- One of two folding blades on a 1,270 mm drone rotor that turns counter-clockwise seen from above.
- Pivot: a 10 mm shouldered bolt, 42 mm from the shaft, between two 30 mm low-friction washers 6 mm apart.
- Folds 95° either way by hand; spinning pulls it straight.
- Room at the pivot: 26 mm radius, limited by spacers between the hub plates.
- Rotor lift, two blades together: 128 N in hover for about 7 N m near 1,460 rpm; 290 N for no more than 17 N m at 2,200 rpm.
- Must stay free of flutter to 1.2 times top speed.
- Rain, sun, farm chemicals.
- 80,000 a year, alike enough to swap singly.

Stiffness that doesn't drift in wet weather comes first, so I mould the blade in PPS-GF40. Nylon would survive a strike better but softens with moisture.

The chord peaks at 86 mm, 240 mm from the shaft, and the pitch falls from 20° to 9° at the tip. The section stays 5.6 to 6.4 mm thick out to 500 mm, then thins to 2.2 mm. Its mass sits at 35% of the chord to hold flutter off; a whirl test must confirm that. The blade rises 22 mm toward the tip, so its own pull offsets part of the lift's bending.

At 2,200 rpm about 0.22 kg at 0.30 m pulls 3.5 kN. The eye is 42 mm wide with a 14 mm hole for a bronze bush, which brings the bearing pressure down to 43 MPa from 58 on the bare bolt. Pockets leave a 4.5 mm web between the full-thickness rim and hub, and the eye still averages only 24 MPa.

The model, in build123d:

```python
"""Blade CCW."""

from math import cos, radians, sin
from build123d import *

DRAFT = 1
CORE_DRAFT = 2
WALL = 2.5
ROTOR_D = 1270
BLADE_PIVOT = 42
BLADE_ROOT_T = 6
BLADE_EYE = 21
BLADE_BUSH = 14
BLADE_WEB = 4.5
BLADE_ROWS = [(90, 20, 42, 5.6, 3, 0), (110, 22, 51, 5.8, 10, 0), (135, 26, 67, 6.3, 17, 1), (175, 31, 84, 6.4, 20, 2), (240, 32, 86, 6.4, 18.5, 4), (320, 30, 79, 6.2, 15.5, 7),
              (410, 26, 68, 6, 13, 11), (500, 21, 57, 5.6, 11, 15), (570, 16, 47, 4.4, 10, 19), (612, 10, 37, 3.2, 9, 21), (ROTOR_D / 2, 0, 22, 2.2, 9, 22)]
ADD = Mode.ADD
CUT = Mode.SUBTRACT


def sind(angle):
    return sin(radians(angle))


def cosd(angle):
    return cos(radians(angle))


def rect(length, width, r=0, at=((0, 0),)):
    with BuildSketch() as sketch:
        with Locations(*at):
            RectangleRounded(length, width, r) if r else Rectangle(length, width)
    return sketch.sketch


def span(x0, x1, y0, y1, r=0):
    return rect(x1 - x0, y1 - y0, r, [((x0 + x1) / 2, (y0 + y1) / 2)])


def disc(d, at=((0, 0),)):
    with BuildSketch() as sketch:
        with Locations(*at):
            Circle(d / 2)
    return sketch.sketch


def spokes(r0, r1, width, count, start=0):
    with BuildSketch() as sketch:
        with PolarLocations((r0 + r1) / 2, count, start):
            Rectangle(r1 - r0, width)
    return sketch.sketch


def outline(points):
    """A polygon; a third number rounds that corner."""
    if sum(a[0] * b[1] - a[1] * b[0] for a, b in zip(points, [*points[1:], points[0]])) < 0:
        points = points[::-1]
    with BuildSketch() as sketch:
        Polygon(*[p[:2] for p in points], align=None)
        for x, y, r in (p for p in points if len(p) == 3):
            fillet(sketch.vertices().sort_by_distance((x, y, 0))[0], r)
    return sketch.sketch


def both_sides(half):
    """The corners of an outline that is symmetric about its first axis."""
    return [*half, *[(p[0], -p[1], *p[2:]) for p in half[::-1] if p[1]]]


def pad(sketch, start, end, draft=0, on=Plane.XY, mode=ADD):
    """Extrudes a sketch from start to end; with draft it narrows on the way."""
    base = Plane(on.offset(start).origin, on.x_dir, on.z_dir * (end - start))
    prisms = [Solid.extrude(face.moved(on.offset(start).location), on.z_dir * (end - start)) for face in sketch.faces()]
    if draft:
        prisms = [prism.draft(prism.faces().filter_by(base, reverse=True), base, draft) for prism in prisms]
    add(prisms, mode=mode)


def pocket(sketch, start, end, draft=0, on=Plane.XY):
    pad(sketch, start, end, draft, on, CUT)


def parted(sketch, low, parting, high, draft=DRAFT, on=Plane.XY):
    """A pad that narrows both ways from a parting plane."""
    pad(sketch, parting, high, draft, on)
    pad(sketch, parting, low, draft, on)


SIDES = (1, -1)


def blade_sections(hand):
    """Upper and lower points of each section, from the leading edge back; the first three are the flat root."""
    steps = [(k / 10) ** 1.6 for k in range(11)]
    sections = []
    for x in (14, 24, 34):
        half = [BLADE_ROOT_T / 2 - 0.3 - (1 - 2 * s) ** 4 for s in steps]
        sections.append([[(x, hand * (BLADE_EYE - 1) * (1 - 2 * s), face * h) for s, h in zip(steps, half)] for face in SIDES])
    for radius, lead, chord, thick, pitch, rise in BLADE_ROWS:
        faces, land = [], max(0.45, (130 - radius) / 27)  # the blunt edges run out from the root
        for face in SIDES:
            flat = [(lead - s * chord, 0.12 * chord * (s * (1 - s) - 0.2) + face * (land + (thick / 2 - land) * sind(600 * s ** 0.7 * (1 - s) ** 3.5))) for s in steps]
            faces.append([(radius - BLADE_PIVOT, hand * y * cosd(pitch), rise + z + y * sind(pitch)) for y, z in flat])
        sections.append(faces)
    return sections


def aerofoil(upper, lower):
    knots = list(range(len(upper)))
    top, bottom = (Edge.make_spline([Vector(p) for p in side], parameters=knots) for side in (upper, lower[::-1]))
    return Face(Wire([top, Edge.make_line(upper[-1], lower[-1]), bottom, Edge.make_line(lower[0], upper[0])]))


hand = 1

inner = BLADE_EYE - WALL
coring = (disc(2 * inner) + span(0, inner, -inner, inner)) - disc(BLADE_BUSH + 7) - spokes(0, 2 * BLADE_EYE, WALL, 6)
with BuildPart() as part:
    loft([aerofoil(*section) for section in blade_sections(hand)])
    parted(outline(both_sides([(-BLADE_EYE, BLADE_EYE, BLADE_EYE - 2), (BLADE_EYE, BLADE_EYE)])), -BLADE_ROOT_T / 2, 0, BLADE_ROOT_T / 2, CORE_DRAFT)
    pocket(disc(BLADE_BUSH), -BLADE_ROOT_T, BLADE_ROOT_T)
    for side in SIDES:
        pocket(coring, side * BLADE_ROOT_T / 2, side * BLADE_WEB / 2, 5)

result = part.part
```
